This is the right half of a guard that keeps rubble off a sewer cutter's feed case, which spans 30 mm right of the middle, −50 to 144 back and −90 to 38 up, in mm from where the spindle crosses the roll axis. Its front lies between a block's face at −67.5 and a bolted plate, with M8 bolts at (40, −14) and (40, 7) and M5 screws at (22, 18), (12, −37) and (0, ±9), right and up; the case's flank has M4 threads 134.5 back, at −42 and −74, and carries a cover that stands 3.8 mm proud up to 128 back. Through the top pass a 58 mm collar at 0 back, a 32 mm tower and motor at 63 and 98, and a 17 mm fitting at 128, and through the rear an 86 mm flange on the roll axis; exhaust air must escape, partly by a silencer with an 8 mm stem at (9, −60) in front. Twenty a year, in dirty water.

The guard carries no working load, but it has to wrap a box with many things sticking out, and 20 a year will not pay for a mould. I print it in PA12, lying on its split face, and paint it.

The skin is 2.5 mm thick, thinning to about 2.1 mm low on the flank, and rounded all over, narrowing to a chin below. Its front wall is gripped between block and plate, so the front screws need only clearance holes. At the rear, two hollow bosses reach in to the case's flank and leave 6 mm under each M4 screw's head.

The top openings are 1 to 1.5 mm larger than what passes through, which keeps stones out. Tower and motor have a round 33.5 mm hole each, at 63 and 98 back, because one straight-sided slot round both would leave a three-cornered gap between them that lets in a 10 mm stone. The skin left standing there narrows to 1.5 mm at the split. The left half needs the same round holes, or the stone gets in on that side; I ask its designer for them. Half of a 16 mm hole, on the split at the bottom, drains water, and a slot in the front lets air blow grit out. The silencer's stem sits in a 14 mm boss, because the skin alone would hold it poorly. Four low folds cross the outside.

The model, in FreeCAD:

```python
"""Right half of the guard, here called the boot. U (x) runs right, V (y) back and W (z) up from where the spindle crosses the roll axis."""

import math
import FreeCAD as App
import Part
from FreeCAD import Vector

FLANGE_D = 86
BOOT_SECTION = [(0, 44), (26, 43), (48, 37), (65, 24), (75, 4), (72, -11), (62, -32), (53, -55), (46, -78), (37, -92.5), (19, -95.5), (0, -96)]
BOOT_ROWS = [(-70, 58, 32, -58), (-62, 64, 38, -76), (-53, 68, 41.5, -88), (-42, 71, 43.5, -94), (-20, 74, 45, -96.5), (4, 75, 45.5, -97),
             (32, 76, 46, -98), (56, 77, 53, -98), (90, 77, 54, -98), (126, 76, 53, -97.5), (141, 74, 52, -95.5), (152, 70, 50, -91)]  # V, half width, top, bottom
BOOT_WALL, BOOT_SEAT, FOLD_R = 2.5, 6, 3
BOOT_FOLDS = [[(-46, 5), (-47, 6), (-52, 7), (-53, 8), (-50, 9), (-46, 10)], [(-57, 5), (-59, 6), (-62, 7), (-63, 8), (-61, 9), (-58, 10)],
              [(-67, 7), (-68, 8), (-67, 9), (-64, 10), (-56, 11)], [(-54, 1), (-54, 2), (-53, 3), (-50, 4)]]  # V, and the section's point that it passes
FACE_V = BOOT_ROWS[0][0]
FACE_BOLTS = [(u, w) for u in (-40, 40) for w in (-14, 7)]
FACE_SCREWS = [(-22, 18), (22, 18), (-12, -37), (12, -37)]
BAIL_BOLTS = [(0, -9), (0, 9)]
EXHAUST = (9, -60)
FEED_RANGE = [-14, 66]
FLOOR_W = -80
ROOF_T = 14
LIFT_T = 24
LIFT_W = FLOOR_W - FEED_RANGE[0]
ROOF_W = LIFT_W + LIFT_T + FEED_RANGE[1]
CASE_TOP = ROOF_W + ROOF_T
CASE_RIGHT = 30
FEED_ROD = (0, 63)
FEED_SCREW = (0, 98)
RISER_V = 128
TOWER_D = 32
BOOT_BOLTS, BOOT_BOLT_V = (-42, -74), 134.5
QUILL_BOSS = (58, 5.5)
RIGHT = Vector(1, 0, 0)
LEFT = Vector(-1, 0, 0)
BACK = Vector(0, 1, 0)
FRONT = Vector(0, -1, 0)
DOWN = Vector(0, 0, -1)
CLEAR = {3: 3.4, 4: 4.5, 5: 5.5, 6: 6.6, 8: 9, 10: 10.5}


def on_y(y, points):
    return [(x, y, z) for x, z in points]


def hole(shape, points, along, d, depth):
    """Cuts holes that start at the points."""
    for p in points:
        shape = shape.cut(Part.makeCylinder(d / 2, depth, Vector(*p), along))
    return shape


def boot_row(v):
    """Half width, top and bottom of the boot at v, on a curve through the rows that never overshoots them."""
    k = min(max(sum(v >= row[0] for row in BOOT_ROWS) - 1, 0), len(BOOT_ROWS) - 2)
    rate = lambda j, i: (BOOT_ROWS[j + 1][i] - BOOT_ROWS[j][i]) / (BOOT_ROWS[j + 1][0] - BOOT_ROWS[j][0])

    def slope(j, i):
        a, b = rate(max(j - 1, 0), i), rate(min(j, len(BOOT_ROWS) - 2), i)
        return 2 * a * b / (a + b) if a * b > 0 else 0

    first, last = BOOT_ROWS[k], BOOT_ROWS[k + 1]
    span = last[0] - first[0]
    t = (v - first[0]) / span
    return [(1 + 2 * t) * (1 - t) ** 2 * first[i] + t * t * (3 - 2 * t) * last[i] + span * t * (1 - t) * ((1 - t) * slope(k, i) - t * slope(k + 1, i)) for i in (1, 2, 3)]


def boot_points(v, wall=0):
    """The right half of the boot's section at v, wall inside its skin."""
    half, top, bottom = (size - math.copysign(wall * math.hypot(1, b - a), size) for size, a, b in zip(boot_row(v), boot_row(v - 0.5), boot_row(v + 0.5)))
    wide = max(u for u, w in BOOT_SECTION)
    return [Vector(u * half / wide, v, w * (top / BOOT_SECTION[0][1] if w > 0 else bottom / BOOT_SECTION[-1][1])) for u, w in BOOT_SECTION]


def boot_body(wall=0):
    start, end, sections = BOOT_ROWS[0][0] + wall, BOOT_ROWS[-1][0] - wall, []
    for k in range(25):
        t = k / 24
        right = boot_points(start + (end - start) * (t - 0.09 * math.sin(2 * math.pi * t)), wall)
        points = right + [Vector(-p.x, p.y, p.z) for p in right[-2:0:-1]]
        curve = Part.BSplineCurve()
        curve.interpolate(Points=points, PeriodicFlag=True, Parameters=[float(i) for i in range(len(points) + 1)])
        sections.append(Part.Wire([curve.toShape()]))
    return Part.makeLoft(sections, True, False, False, 8)


part = boot_body()
for fold in BOOT_FOLDS:
    points = [boot_points(v, 0 if 0 < k < len(fold) - 1 else FOLD_R)[i] for k, (v, i) in enumerate(fold)]
    curve = Part.BSplineCurve()
    curve.interpolate([p + Vector(0, 0.6, 0) for p in points])
    path = curve.toShape()
    profile = Part.makeCircle(FOLD_R, path.valueAt(path.FirstParameter), path.tangentAt(path.FirstParameter))
    part = part.fuse(Part.Wire([path]).makePipeShell([Part.Wire([profile])], True, False))

cavity = boot_body(BOOT_WALL)
for w in BOOT_BOLTS:
    neck = Part.makeCylinder(4.5, BOOT_SEAT - 1.5, Vector(CASE_RIGHT, BOOT_BOLT_V, w), RIGHT)
    boss = Part.makeCylinder(6, 40 - (BOOT_SEAT - 1.5), Vector(CASE_RIGHT + BOOT_SEAT - 1.5, BOOT_BOLT_V, w), RIGHT)
    cavity = cavity.cut(neck.fuse(boss))
part = part.cut(cavity)
part = part.common(Part.makeBox(100, 300, 300, Vector(0.1, -100, -150)))

bolts = [(CASE_RIGHT + 40, BOOT_BOLT_V, w) for w in BOOT_BOLTS]
part = hole(part, bolts, LEFT, CLEAR[4], 40)
part = hole(part, bolts, LEFT, 8.4, 40 - BOOT_SEAT)
mine = lambda points: [p for p in points if p[0] >= 0]
part = hole(part, on_y(FACE_V, mine(FACE_BOLTS)), BACK, CLEAR[8], BOOT_WALL)
part = hole(part, on_y(FACE_V, mine(FACE_SCREWS + BAIL_BOLTS)), BACK, CLEAR[5], BOOT_WALL)
part = hole(part, [(0, 0, 60)], DOWN, QUILL_BOSS[0] + 1, 30)
# The tower and the feed motor stand out behind the collar, each through its own hole, so that the skin between them keeps stones out
part = hole(part, [(*p, 60) for p in (FEED_ROD, FEED_SCREW)], DOWN, TOWER_D + 1.5, 60 - CASE_TOP)
part = hole(part, [(0, RISER_V, 60)], DOWN, 18, 20)
part = hole(part, [(0, BOOT_ROWS[-1][0], 0)], FRONT, FLANGE_D + 2, 12)
part = hole(part, [(0, 0, -90)], DOWN, 16, 20)  # drain, under the valve in the case's floor that lets the exhaust air out

# vent slot
u, w, r = 61, -3, 3.5 / 2
reach = 16 / 2 - r
a, b = Vector(u - reach, FACE_V, w + r), Vector(u + reach, FACE_V, w + r)
c, d = Vector(u + reach, FACE_V, w - r), Vector(u - reach, FACE_V, w - r)
slot = Part.Wire([
    Part.LineSegment(a, b).toShape(),
    Part.Arc(b, Vector(u + reach + r, FACE_V, w), c).toShape(),
    Part.LineSegment(c, d).toShape(),
    Part.Arc(d, Vector(u - reach - r, FACE_V, w), a).toShape(),
])
part = part.cut(Part.Face(slot).extrude(BACK * 40))

part = part.fuse(Part.makeCylinder(7, 14, Vector(EXHAUST[0], FACE_V - 0.5, EXHAUST[1]), BACK))
part = hole(part, [(EXHAUST[0], FACE_V - 0.5, EXHAUST[1])], BACK, 8.3, 16)

result = part
Part.show(result)
```
